- Carries the pushing motor on the tail end of a drone's body.
- Datum: the body's rear face, on the motor's axis. The body is 33 mm across there, with a bore of 27.2 mm, 16 mm deep.
- Four M3 x 8 screws enter the body radially, 8 mm ahead of the datum, at 45° to the vertical. Their heads seat 16.5 mm from the axis.
- The motor's base is 26 mm across, with four tapped M3 holes, 4 mm deep, on a 19 mm circle; its screws are M3 x 8 with 5.7 mm heads. The motor's body is 35 mm across.
- Three 2.3 mm leads leave the base downward to the right, and must reach the inside of the body.
- Thrust 13.9 N toward the body; torque 0.22 N m.
- The motor gets warm. Outdoors, -20 to 40 °C.
- Needed: 60 a year.

Thrust pushes this mount onto the body, so a shoulder carries it and the screws only resist torque: 0.22 N m at 13.5 mm over four screws is 4 N each.

A 27 mm spigot, 14 mm long, centres the mount in the bore. Its wall is only 1.1 mm, so four bosses inside it hold the heat-set inserts. They stand at 45°, between the motor's screws, and leave a straight way for heads and driver from the front.

The motor's plate is 4 mm thick, which leaves 4 mm of an M3 x 8 screw in the motor's base. The motor's face stands 15 mm behind the body. That makes room for a window, 8 x 8 mm, through which the leads loop in.

I print it in PA12 powder, which bears the motor's warmth better than common filaments. It stands on the motor's face, so that the spigot comes out round.

The model, in CadQuery:

```python
"""Pusher mount. About the motor's axis: z runs forward from the face that the motor stands on, x to the drone's left and y up."""

import math
import cadquery as cq

POD = [(-258, 16.5, 2.5, -30.5, -14, 2.0, 2.0), (-232, 22, 10.5, -37, -14, 2.2, 2.1), (-190, 31, 18, -45, -15, 2.5, 2.3),
       (-140, 41, 24, -52, -16, 2.8, 2.5), (-57, 55, 30.5, -61, -18, 3.0, 2.7), (17, 60.5, 33.5, -65, -18, 2.8, 2.7),
       (75, 61.5, 33.5, -65, -18, 2.7, 2.7), (132, 59.5, 32.5, -61, -16, 2.6, 2.7), (188, 54, 27, -52, -13, 2.5, 2.6),
       (231, 46, 20, -41.5, -11, 2.4, 2.5), (256, 38, 14.5, -34.5, -10, 2.3, 2.3), (275, 28, 8, -27.5, -10, 2.2, 2.1),
       (286, 19, 3, -22.5, -10, 2.0, 2.0), (291, 12, -1, -19, -10, 2.0, 2.0)]


def bore(mouth, way, d, depth):
    """A hole from its mouth along `way`."""
    return cq.Workplane(cq.Plane(origin=mouth, xDir=(0, 0, 1), normal=way)).circle(d / 2).extrude(depth)


M3_HOLE = 4
M3_CLEAR = 3.4
PUSHER_X = -273
MOUNT_FACE = 32.4
MOUNT_SCREW_X = -250
MOUNT_SPIGOT, MOUNT_DEEP = 27, 14           # the mount's spigot in the pod
LEAD_WINDOW = (225, 8, 7)                   # the motor's leads loop in through the mount's wall: angle, width, start
MOTOR_CIRCLE, MOTOR_GRIP = 19, 4            # standard motor base: four M3 on a 19 circle; plate under their heads


def motor_holes(turn=45):
    return [(MOTOR_CIRCLE / 2 * math.cos(a), MOTOR_CIRCLE / 2 * math.sin(a)) for a in (math.radians(turn + 90 * k) for k in range(4))]


long, plate = POD[0][0] - PUSHER_X, MOTOR_GRIP
face, spigot, end, screw = MOUNT_FACE / 2, MOUNT_SPIGOT / 2, long + MOUNT_DEEP, MOUNT_SCREW_X - PUSHER_X

piece = (
    cq.Workplane("XZ")
    .polyline([(5, 0), (face - 0.7, 0), (face, 0.7), (POD[0][1], long), (spigot, long), (spigot, end - 0.5), (spigot - 0.5, end),
               (spigot - 1.1, end), (spigot - 1.1, long - 2), (face - 1.8, long - 4), (face - 1.8, plate), (5, plate)])
    .close()
    .revolve(360, (0, 0, 0), (0, 1, 0))
)

# bosses for the inserts
bosses = (
    cq.Workplane("XY", origin=(0, 0, long))
    .polarArray(10.5, 45, 360, 4)
    .rect(4.6, 7.5)
    .extrude(MOUNT_DEEP - 1)
)
piece = piece.union(bosses)

piece = piece.cut(cq.Workplane("XY").pushPoints(motor_holes(0)).circle(M3_CLEAR / 2).extrude(plate))

window = (
    cq.Workplane("XY", origin=(0, 0, LEAD_WINDOW[2]))
    .polarArray(face, LEAD_WINDOW[0], 360, 1)
    .rect(face, LEAD_WINDOW[1])
    .extrude(long - LEAD_WINDOW[2])
)
piece = piece.cut(window)

for k in range(4):
    a = math.radians(45 + 90 * k)
    way = cq.Vector(math.cos(a), math.sin(a), 0)
    piece = piece.cut(bore(cq.Vector(0, 0, screw) + way * 7, way, M3_HOLE, 8))

result = piece
```
